- Round outer wall of a tube furnace's hot body. It encloses the insulation and rests on the base.
- Datum: mid-length and the lowest line; angles go both ways from that line.
- Inside: insulation 419.5 mm across. End plates with rims 419.4 mm across, which flare open beyond 470 mm from the middle.
- Base: bearings at 18°, 447 mm to each side, on a radius of 211 mm. M6 bolts clamp the left end. At the right, 12 mm bushes stand fixed while the shell slides.
- Guard: M4 spacers 440 mm to each side, at 40.4°, 87°, 133.5° and 180°.
- Lowest line: 16 mm cable bushes 448 mm to each side; thermocouple bosses with 20 mm necks, 45 and 105 mm left.
- Load: 64 kg in all, spread along the length.
- Heat: mean rise 145 °C, hottest spot 265 °C, both estimated.
- 60 a year.

Bending hardly matters here. As a beam between its bearings the shell sees 628 N × 894 / 8 = 70 N·m, and a tube this wide has a section modulus of 127,000 mm³, so the stress is about 0.6 MPa. I can therefore use 0.91 mm sheet, which keeps the shell near 9 kg.

It is 304 because it runs at up to 265 °C. Plain steel would need a coating there, and ordinary powder would burn.

All openings are laser-cut in the flat. The sheet is then rolled and closed with one butt weld. The bore of 420.2 mm leaves 0.4 mm round the end plates' rims.

Heated, the 894 mm between bolts grow by 894 × 17×10⁻⁶ × 145 = 2.2 mm. The left end has round 8.5 mm bolt holes and stays put. The right end has slots of 21 × 13 mm, which give the bushes 4.5 mm each way along the furnace and 0.5 mm across it.

The model, in build123d:

```python
"""Shell, about its axis: z runs to the right from mid-length, y is up, and the lowest line lies at 270 degrees."""

from math import degrees
from build123d import *

LENGTH = 940  # of base, shell and guard alike
CRADLE_ANGLE = 18
TOP, BOTTOM = 90, 270
SADDLE_ANGLES = (BOTTOM - CRADLE_ANGLE, BOTTOM + CRADLE_ANGLE)
SHELL_R = 211
SHELL_T = 0.91
BORE_R = SHELL_R - SHELL_T
BOLT_X, BOLT_HOLE = 447, 8.5
BOLT_SLOT = (21, 13)  # in both rims and in the shell's right end: 4.5 each way round a slide bush
BUSH_X = 448
BUSH_HOLE = 16.5
PROBE_X = (-45, -105)  # the controller's and the limiter's
BOSS_HOLE = 20.2
SPACER_L = 15
GUARD_T = 1.21
GUARD_R = SHELL_R + SPACER_L  # inside
GUARD_PITCH = 8
GUARD_STEP = degrees(GUARD_PITCH / (GUARD_R + GUARD_T / 2))
GUARD_SCREW_X, GUARD_SCREW_ROWS = 440, 23
SPACER_ANGLES = [TOP + k * GUARD_SCREW_ROWS * GUARD_STEP for k in range(-3, 4)]
M3, M4, M6 = 3, 4, 6
CLEAR = {M3: 3.4, M4: 4.5, M6: 6.6}


def radial(angle, r, along):
    """On a cylinder about z, looking outward, with x along the cylinder."""
    return Rot(0, 0, angle) * Plane((r, 0, along), (0, 0, 1), (1, 0, 0)).location


def sleeve(outside, bore, length):
    with BuildPart() as part:
        with BuildSketch():
            Circle(outside / 2)
            Circle(bore / 2, mode=Mode.SUBTRACT)
        extrude(amount=length)
    return part.part


def rim_holes():
    """(angle, distance from the middle, diameter) of the round holes through the shell and an end plate's rim."""
    return [*[(angle, GUARD_SCREW_X, CLEAR[M4]) for angle in SPACER_ANGLES], (BOTTOM, BUSH_X, BUSH_HOLE)]


def shell_holes():
    """(angle, z, diameter) of all the shell's round holes."""
    return [*[(angle, side * along, d) for angle, along, d in rim_holes() for side in (-1, 1)],
            *[(angle, -BOLT_X, BOLT_HOLE) for angle in SADDLE_ANGLES], *[(BOTTOM, x, BOSS_HOLE) for x in PROBE_X]]


def bolt_slots(along):
    with BuildSketch(*[radial(angle, SHELL_R, along) for angle in SADDLE_ANGLES]) as slots:
        SlotOverall(*BOLT_SLOT)
    return slots.sketch


with BuildPart() as part:
    with Locations((0, 0, -LENGTH / 2)):
        add(sleeve(2 * SHELL_R, 2 * BORE_R, LENGTH))
    for angle, along, d in shell_holes():
        with Locations(radial(angle, SHELL_R, along)):
            Hole(d / 2, 2 * SHELL_T)
    extrude(bolt_slots(BOLT_X), -2 * SHELL_T, mode=Mode.SUBTRACT)

result = part.part
```
